Power and earth leads in a battery module, 7.6 and 4.8 mm thick, have to be held by cable ties near their connectors, so that shaking on the road does not work at the lugs. The anchor for one tie stands on flat steel inside the case, three times under the top sheet and once on a rail; from its centre, neighbours leave 22 mm each way along the lead and 12 mm each way across it, but on the rail only 7.8 mm toward the end cover, which is fitted last and has an inner rib level with the crest. The lead weighs less than 1 N. Four go into each module, 120,000 a year, and they pass through the powder coating oven with the case.

A plastic tie base would not survive the oven, so the anchor is a small steel bridge, folded from 0.91 mm DC01 and spot welded to the case before coating.

The lead lies along the crest, and the tie goes under it and round both. The crest is 8 mm wide, just more than the thicker lead, which is therefore backed over its full width. The legs, 20 mm apart over their outsides, keep the tie from creeping along the lead. Under the crest there is an opening 13 mm high and 18 mm long, enough to thread a tie by hand inside the case.

Each foot is 11 mm long for a spot weld. That makes 42 mm overall, within the 44 mm free. Across the lead, the crest reaches 4 mm from the centre, so on the rail it clears the cover's rib by 3.8 mm. A tie's head can be thicker than that, so there it must lie on the side away from the cover. The load is so small that handling decides the thickness, not strength. The folded bridges are tumbled, because a burr would cut into the tie or the insulation.

The part in CadQuery (millimetres):

```python
"""Tie bridge."""

import cadquery as cq

SHEET = 0.91
TIE_SIZE = (8, 20)
RAIL_H = 14
RAIL_FLANGE = 11
RAIL_R = 1.5


def hat(length, width, thickness=SHEET):
    low, high = thickness / 2, RAIL_H - thickness / 2
    outer, inner = width / 2, width / 2 - thickness
    toe = width / 2 + RAIL_FLANGE
    outline = [
        (-toe, 0),
        (-inner, 0),
        (-inner, RAIL_H - thickness),
        (inner, RAIL_H - thickness),
        (inner, 0),
        (toe, 0),
        (toe, thickness),
        (outer, thickness),
        (outer, RAIL_H),
        (-outer, RAIL_H),
        (-outer, thickness),
        (-toe, thickness),
    ]
    return (
        cq.Workplane("YZ")
        .polyline(outline)
        .close()
        .extrude(length / 2, both=True)
        # inside of the bends
        .edges("|X")
        .filter(lambda e: abs(e.Center().y) < toe - 1 and low < e.Center().z < high)
        .fillet(RAIL_R)
        # outside of the bends
        .edges("|X")
        .filter(lambda e: abs(e.Center().y) < toe - 1 and not low < e.Center().z < high)
        .fillet(RAIL_R + thickness)
    )


result = hat(*TIE_SIZE)
```
